A 4.25 kg drone battery slides into its box from the rear, on two strips under it and two above it. Each strip is foam with a thin hard face, 40 mm wide and 2.5 mm high in all, and its square end would catch the pack and peel. Give the pack a way up onto the strip.

From the strip's end there are 20 mm to the closed door. On the floor, flanges of press-in nuts, 5.6 mm across and 1.5 mm high, stand 14.5 mm from the strip's end, at 20 mm to one side of its centre line and 17 mm to the other. The pack's edges are bevelled 2 mm. It is swapped several times a day, often in a hurry. Four per aircraft, 480 a year, all alike please.

What's needed is a small wedge that ends level with the strip. It is 18 mm long, 2 mm short of the door, and rises from 1.7 to 2.5 mm over 15 mm, a slope of about 3 degrees. The 1.7 mm tip is 0.3 mm lower than the pack's 2 mm bevel, so the pack rides up and doesn't butt against it. On the floor, a thinner tip is too low: with one of 0.8 mm the ramp is only 0.9 to 1.5 mm high beside the nut flanges, so the pack climbs the 1.5 mm steel flanges instead and scrapes over them at each swap. The 1.7 mm tip carries the pack 0.2 mm over the flanges. A flat of 3 mm at the top brings the pack level before it meets the strip's edge, and shields that edge from peeling.

The width is 24 mm, less than the strip's, because it has to pass between the two nut flanges, which leave 31.4 mm. It keeps over 2 mm from each.

Sintered PA12 slides well and takes knocks. The piece is solid, with a flat base for bonding, and symmetrical, so one pattern serves floor and roof.

CAD program (CadQuery, mm):

```python
"""Battery ramp."""

import cadquery as cq

PAD = (40, 256, 2)
SLIDE_T = 0.5
RAMP = (24, 18, PAD[2] + SLIDE_T)
RAMP_TIP = 1.7  # above the nuts' 1.5 flanges, below the pack's 2 bevel

width, length, height = RAMP
ramp = (
    cq.Workplane("YZ")
    .polyline([(0, 0), (length, 0), (length, RAMP_TIP), (3, height), (0, height)])
    .close()
    .extrude(width / 2, both=True)
)

result = ramp
```
